- Carries one rotor of a folding quadcopter. Datum: x outward along the arm from its hinge, z up.
- Root: a stub 14.7 wide and 17.2 high meets it at x 15, on a joint 37 degrees off square. The stub's spigot reaches inside to x 34, tapering from 12.0 x 14.5 to 11.7 x 13.3.
- Motor: seat centred at (127.6, 0, 6.5), turned 7 degrees about x and -5.5 about y. Base 25.2 across, three M2 screws from below at radius 7.5, a bearing flange of 9.5 standing 0.9 into the seat, leads at radius 8.4 toward the root.
- A cap closes the motor's housing 10.4 below the seat. It hooks over two edges 6.6 above that rim, at (-5.2, 7) and (5.2, -7) from its middle.
- Inside: seven wires of up to 1.1 mm, and an antenna 26 x 4 x 1 that must radiate.
- Loads: 5 N thrust; 9.4 N upward at x 135 on touchdown.
- 150,000 a year.

With an antenna inside, metal and carbon fibre are out. Glass-filled nylon passes radio, and one moulding gives tube and motor pod together.

The tube narrows from about 17 to 10 mm in height toward the motor, with walls of 1.3 to 1.4 mm. That puts depth where the moment is, and lets the long core draw out at the root. The worst section is where the spigot ends: 9.4 N x 101 mm over a modulus of about 250 mm³ gives 4 MPa, so stiffness matters more than strength.

The pod is a 25.2 mm cup with a 1.6 mm plate under the motor. The plate has holes for three screws, the bearing flange and the leads.

The cap's two hooks need ledges inside the cup, which would be undercuts. Windows through the motor plate let the mould reach them from above. A small pad under the arm near the pod takes the scuffs.

The part in CadQuery (millimetres):

```python
"""Left rear arm."""

import math
import cadquery as cq

WALL = 1.4  # moulded shells
ROOT_SEAM = 15
SEAM_SKEW = 37
REAR_ARM = [(8, 7.4, 8.85, 3.1, 1.3), (118, 6.5, 5.2, 2.4, 1.4)]
POD_D, POD_H, POD_PLATE, POD_BORE = 25.2, 10.4, 1.6, 21.4
REAR_POD = (127.6, 6.5, 7, -5.5)
CLIP_X = -5.2
CLIP_Y = 7
CLIP_Z = 6.6
MOTOR_SCREW_R = 7.5


def tan(degrees):
    return math.tan(math.radians(degrees))


def polar(radius, degrees):
    return radius * math.cos(math.radians(degrees)), radius * math.sin(math.radians(degrees))


def outline(corners, plane, offset):
    """A closed wire through corners (u, v) or (u, v, radius), from a sharp first corner."""
    points = [cq.Vector(*c[:2]) for c in corners]
    path = cq.Workplane(plane).workplane(offset=offset).moveTo(points[0].x, points[0].y)
    for k in range(1, len(corners)):
        p = points[k]
        if len(corners[k]) == 2:
            path = path.lineTo(p.x, p.y)
            continue
        r = corners[k][2]
        back = (points[k - 1] - p).normalized()
        on = (points[(k + 1) % len(points)] - p).normalized()
        half = back.getAngle(on) / 2
        start = p + back * (r / math.tan(half))
        middle = p + (back + on).normalized() * (r / math.sin(half) - r)
        end = p + on * (r / math.tan(half))
        path = path.lineTo(start.x, start.y).threePointArc((middle.x, middle.y), (end.x, end.y))
    return path.close().val()


def inset(corners, by):
    """The same convex, clockwise outline with its sides moved in."""
    points = [cq.Vector(*c[:2]) for c in corners]
    sides = [(b - a).normalized() for a, b in zip(points, points[1:] + points[:1])]
    normals = [cq.Vector(s.y, -s.x) for s in sides]
    moved = []
    for k, corner in enumerate(corners):
        m, n = normals[k - 1], normals[k]
        p = points[k] + (m + n) * (by / (1 + m.dot(n)))
        moved.append((p.x, p.y, *[max(r - by, 0.25) for r in corner[2:]]))
    return moved


def about_z(half):
    """A cross-section from its left half."""
    return [*half, *((-u, v, *r) for u, v, *r in half[::-1] if u)]


def above(plane, z=0.0):
    """All that lies above a plane."""
    return cq.Workplane(plane).workplane(offset=z).rect(600, 600).extrude(300)


def skin(sections, plane="YZ"):
    """A body through sections (offset, corners) along the plane's normal."""
    wires = [outline(corners, plane, offset) for offset, corners in sections]
    return cq.Workplane(obj=cq.Solid.makeLoft(wires, True))


def arm_section(half_width, half_height, chamfer):
    w, h, c, r = half_width, half_height, chamfer, min(chamfer, 1.6)
    return about_z([
        (0, h),
        (w - c, h - 0.08, r),
        (w - 0.1, h - c * 1.15, r),
        (w, 0),
        (w - 0.1, c * 0.85 - h, r),
        (w - c * 0.85, 0.08 - h, r),
        (0, -h),
    ])


# z toward the motor
root_seam = cq.Plane((ROOT_SEAM, 0, 0), (0, 0, 1), (*polar(1, -SEAM_SKEW), 0))

motor_seat = (
    cq.Plane.XY(origin=(REAR_POD[0], 0, REAR_POD[1]))
    .rotated((REAR_POD[2], 0, 0))
    .rotated((0, REAR_POD[3], 0))
)
# z up the pod cap, from the middle of the pod's rim
foot_axes = cq.Plane(motor_seat.toWorldCoords((0, 0, -POD_H)), motor_seat.xDir, motor_seat.zDir)

MOTOR_SCREWS = [polar(MOTOR_SCREW_R, angle) for angle in (0, 90, -90)]


def pod_body():
    """The pod, and the arm's flare into it."""
    x, w, h, c, _ = REAR_ARM[-1]
    flare = skin([
        (x - 8, arm_section(w - 0.15, h - 0.2, c)),
        (x - 4.5, arm_section(w + 0.35, h - 0.1, c)),
        (x - 1.5, arm_section(w + 1.6, h - 0.1, c)),
        (x + 1.5, arm_section(w + 3.6, h - 0.1, c)),
    ])
    return cq.Workplane(motor_seat).circle(POD_D / 2).extrude(-POD_H).union(flare)


def pod_room():
    middle = motor_seat.toWorldCoords((0, 0, -POD_H / 2))
    room = cq.Workplane("XY", origin=(middle.x, middle.y, -12)).circle(POD_BORE / 2).extrude(24, taper=1)
    return room.cut(above(motor_seat, -POD_PLATE))


def pod_wire_hole():
    p = motor_seat.toWorldCoords((-8.4, 0, -POD_PLATE / 2))
    return (
        cq.Workplane("XY", origin=(p.x, p.y, p.z - 3))
        .rect(3.4, 5.2)
        .extrude(15 - p.z)
        .edges("|Z")
        .fillet(1.2)
    )


def pod_openings():
    """Motor seat and rim, with the holes for the motor's pilot, screws and wires."""
    pilot = motor_seat.toWorldCoords((0, 0, -POD_PLATE / 2))
    screws = [motor_seat.toWorldCoords((u, v, -POD_PLATE / 2)) for u, v in MOTOR_SCREWS]
    return [
        cq.Workplane(motor_seat).circle(POD_D / 2 + 0.4).extrude(12),
        cq.Workplane(foot_axes).circle(POD_D / 2 + 0.4).extrude(POD_H - 20),
        cq.Workplane("XY", origin=(pilot.x, pilot.y, -5)).circle(5).extrude(17),
        pod_wire_hole(),
        cq.Workplane("XY").pushPoints([(p.x, p.y) for p in screws]).circle(1.25).extrude(12),
    ]


def arm_core():
    """The long core, drawn out at the root."""
    return skin([
        (x + end, inset(arm_section(w, h, c), t))
        for (x, w, h, c, t), end in zip(REAR_ARM, (-2, 1))
    ])


def over_clips(half, inward, outward):
    """An upright column at each of the two edges that the pod cap's clips hook over."""
    columns = []
    for side in (1, -1):
        p = foot_axes.toWorldCoords((side * CLIP_X, side * CLIP_Y, CLIP_Z))
        column = cq.Workplane("XY").box(2 * half, inward + outward, 24)
        columns.append(column.translate((p.x, p.y + side * (outward - inward) / 2, 2)))
    return columns


def clip_windows():
    """They pass through the motor's plate, so that the mould can form the ledges."""
    return [column.intersect(above(foot_axes, CLIP_Z)) for column in over_clips(1.9, 0.3, 1.4)]


def make_left_rear_arm():
    arm = skin([(x, arm_section(w, h, c)) for x, w, h, c, _ in REAR_ARM])
    arm = arm.intersect(above(root_seam)).union(pod_body())

    # scuff pad
    pad = [(112, -4.7), (109, -7.4, 1.5), (103, -7.6, 1.5), (101, -5)]
    pad_end = inset(pad, 2.5 * tan(4))
    arm = arm.union(skin([(-2.5, pad_end), (0, pad), (2.5, pad_end)], "XZ"))

    for opening in [arm_core(), pod_room(), *pod_openings()]:
        arm = arm.cut(opening)

    # ledges
    ledge_disc = (
        cq.Workplane(foot_axes)
        .workplane(offset=CLIP_Z - WALL)
        .circle(POD_D / 2 - 0.8)
        .extrude(POD_H - 0.8 - (CLIP_Z - WALL))
    )
    for column in over_clips(1.7, 0, 5):
        arm = arm.union(column.intersect(ledge_disc))

    for window in clip_windows():
        arm = arm.cut(window)
    return arm


result = make_left_rear_arm()
```
